Design the wheel body for a small four-wheel robot car: it joins a rubber tyre to a gear motor's shaft. Measure from the gearbox face, outward along the shaft, in mm.

The shaft is 5.4 across with two flats 3.7 apart, and ends at 9. A sheet covers the gearbox up to 0.8. Two screw heads, 5.6 across and 22.3 from the axle, reach 3.2. The wheel's middle plane is at 17.8.

The tyre is 26 wide. Its two beads have a bore of 47.9 and want about 3 % stretch; their outer sides are 22.6 apart and must be held sideways. Outside them its bore is 53.4.

A wheel carries 2.2 N, 1.4 N sideways and 0.045 N m at most. Pupils push it on and pull it off by hand; the motor's mount bends at about 40 N along the axle. Indoor use, 8,000 a year.

At 8,000 a year a mould pays, and ABS is tough enough for wheels that pupils pull off and refit.

The tyre's seat is 49.4 mm across, 3 % over the beads, between flanges of 53 mm that fit inside the tyre's 53.4 mm bore. Two slides form this groove. The barrel's bore tapers by 0.5 mm in radius over 22 mm, so that it leaves the core.

The hub reaches 3.3 mm inward of the barrel, to within 0.7 mm of the sheet. That gives a socket 7.5 mm deep, whose floor stops the shaft. The flats drive it with 0.06 mm of play. Four short ribs at the socket's inner end bite 0.05 mm each and should hold about 20 N, half of what bends the mount; this is to be tested.

Five spokes, 2 mm thick, each have a rib 1.2 mm wide and 4.5 mm deep behind them. A bore beyond the socket keeps the hub from becoming a thick lump that sinks.

The model, in build123d:

```python
"""Rim. The axis is z, pointing outward; the barrel's face toward the car lies on z = 0, 4.8 from the gearbox face."""

import math
from build123d import *

UP = (Align.CENTER, Align.CENTER, Align.MIN)
WHEEL_W = 26
RIM_R, RIM_SEAT_R, RIM_BORE_R = 26.5, 24.7, 23.2
FLANGE_TIP, FLANGE_ROOT = 1.3, 1.7
SPOKES, SPOKE_TOP, SPOKE_T, SPOKE_END_R, SPOKE_TIP_W, STAR_R = 5, 24, 2, 22, 5.6, 10
RIB_T, RIB_H = 1.2, 4.5
DISH_R, DISH_FLOOR_R, DISH_DEPTH = 8.2, 5, 4.5
HUB_R, HUB_OUT, HUB_CORE_R = 4.2, 3.3, 1.7
STAR_BLEND, SPOKE_EDGE_R, PIP_D = 3.5, 0.6, 0.7
SOCKET_DEPTH, SOCKET_PLAY = 7.5, 0.06
CRUSH, CRUSH_R, CRUSH_L = 0.1, 0.25, 2.2  # the ribs' interference across the shaft, their radius and length: about 20 N on and off
SHAFT_D = 5.4
SHAFT_FLAT = 3.7


def polar(r, angle):
    return r * math.cos(angle), r * math.sin(angle)


def grid(at, pitch_x, pitch_y, columns, rows):
    return [(at[0] + (i - (columns - 1) / 2) * pitch_x, at[1] + (j - (rows - 1) / 2) * pitch_y) for i in range(columns) for j in range(rows)]


def two_flats(d, across):
    with BuildSketch() as section:
        Circle(d / 2)
        Rectangle(2 * d, across, mode=Mode.INTERSECT)
    return section.sketch


under, floor = SPOKE_TOP - SPOKE_T, SPOKE_TOP - DISH_DEPTH
with BuildPart() as spokes:
    with BuildSketch(Plane.XY.offset(under)) as star:
        root_x, root_y = polar(STAR_R, math.pi / SPOKES)
        with PolarLocations(0, SPOKES):
            Polygon((0, 0), (root_x, -root_y), (RIM_BORE_R, -SPOKE_TIP_W / 2), (RIM_BORE_R, SPOKE_TIP_W / 2), (root_x, root_y), align=None)
        fillet([v for v in star.vertices() if abs(math.hypot(v.X, v.Y) - STAR_R) < 0.1], STAR_BLEND)
    extrude(amount=SPOKE_T)
    fillet([e for e in spokes.edges().group_by(Axis.Z)[-1] if math.hypot(e.center().X, e.center().Y) < SPOKE_END_R], SPOKE_EDGE_R)
with BuildPart() as rim:
    with BuildSketch(Plane.XZ) as barrel:
        Polygon((RIM_BORE_R, 0), (RIM_R, 0), (RIM_R, FLANGE_TIP), (RIM_SEAT_R, FLANGE_ROOT), (RIM_SEAT_R, WHEEL_W - FLANGE_ROOT), (RIM_R, WHEEL_W - FLANGE_TIP),
                (RIM_R, WHEEL_W), (RIM_SEAT_R - 0.4, WHEEL_W), (RIM_SEAT_R - 0.9, WHEEL_W - 0.8), (SPOKE_END_R + 0.5, WHEEL_W - 1),
                (SPOKE_END_R, under), (SPOKE_END_R + 0.7, under), align=None)
        fillet(barrel.vertices().group_by(Axis.Y)[-1] + [v for v in barrel.vertices() if abs(v.X - RIM_SEAT_R) < 0.01], 0.5)
    revolve(axis=Axis.Z)
    add(spokes.part)
    with BuildSketch(Plane.XY.offset(under)):
        with PolarLocations((HUB_R + RIM_BORE_R + 0.5) / 2, SPOKES):
            Rectangle(RIM_BORE_R + 0.5 - HUB_R, RIB_T)  # a rib behind each spoke
    extrude(amount=-RIB_H, taper=1)
    with BuildSketch(Plane.XZ) as hub:
        Polygon((0, -HUB_OUT), (HUB_R, -HUB_OUT), (HUB_R + 0.2, floor - 1.7), (DISH_FLOOR_R + 1.6, floor - 1.7), (DISH_R + 1.4, under), (0, under), align=None)
        fillet(hub.vertices().group_by(Axis.Y)[1], 0.8)
    revolve(axis=Axis.Z)
    with BuildSketch(Plane.XZ):
        with BuildLine():
            Polyline((DISH_R, SPOKE_TOP), (0, SPOKE_TOP), (0, floor + 0.5), (DISH_FLOOR_R - 0.8, floor + 0.5), (DISH_FLOOR_R - 0.5, floor), (DISH_FLOOR_R + 0.4, floor))
            RadiusArc((DISH_FLOOR_R + 0.4, floor), (DISH_R, SPOKE_TOP), -7)
        make_face()
    revolve(axis=Axis.Z, mode=Mode.SUBTRACT)
    with Locations((0, 0, SPOKE_TOP)), PolarLocations(16, SPOKES):
        Cone(0.4, 0.7, 0.3, align=(Align.CENTER, Align.CENTER, Align.MAX), mode=Mode.SUBTRACT)  # dimples
    with Locations((0, 0, floor)), PolarLocations(DISH_FLOOR_R, SPOKES, start_angle=180 / SPOKES):
        Cone(PIP_D / 2, PIP_D / 2 - 0.1, 0.5, align=UP)  # pips round the hub's cap
    # socket for the TT gear motor's shaft, 5.4 with flats 3.7 apart; the shaft's end stops on its floor
    socket = Plane.XY.offset(-HUB_OUT) * two_flats(SHAFT_D + SOCKET_PLAY, SHAFT_FLAT + SOCKET_PLAY)
    extrude(socket, amount=SOCKET_DEPTH, mode=Mode.SUBTRACT)
    chamfer(rim.faces().sort_by(Axis.Z)[0].inner_wires()[0].edges(), 0.4)
    ribs = grid((0, 0), SHAFT_D - CRUSH + 2 * CRUSH_R, 0, 2, 1) + grid((0, 0), 0, SHAFT_FLAT - CRUSH + 2 * CRUSH_R, 1, 2)
    with Locations(*[(x, y, SOCKET_DEPTH - HUB_OUT - CRUSH_L) for x, y in ribs]):  # four short crush ribs keep the wheel on
        Cylinder(CRUSH_R, CRUSH_L + 0.5, align=UP)
        Cone(CRUSH_R / 2, CRUSH_R, 1, align=(Align.CENTER, Align.CENTER, Align.MAX))
    with Locations((0, 0, SOCKET_DEPTH - HUB_OUT)):
        Cone(HUB_CORE_R, HUB_CORE_R - 0.1, floor - 1.5 + HUB_OUT - SOCKET_DEPTH, align=UP, mode=Mode.SUBTRACT)

result = rim.part
```
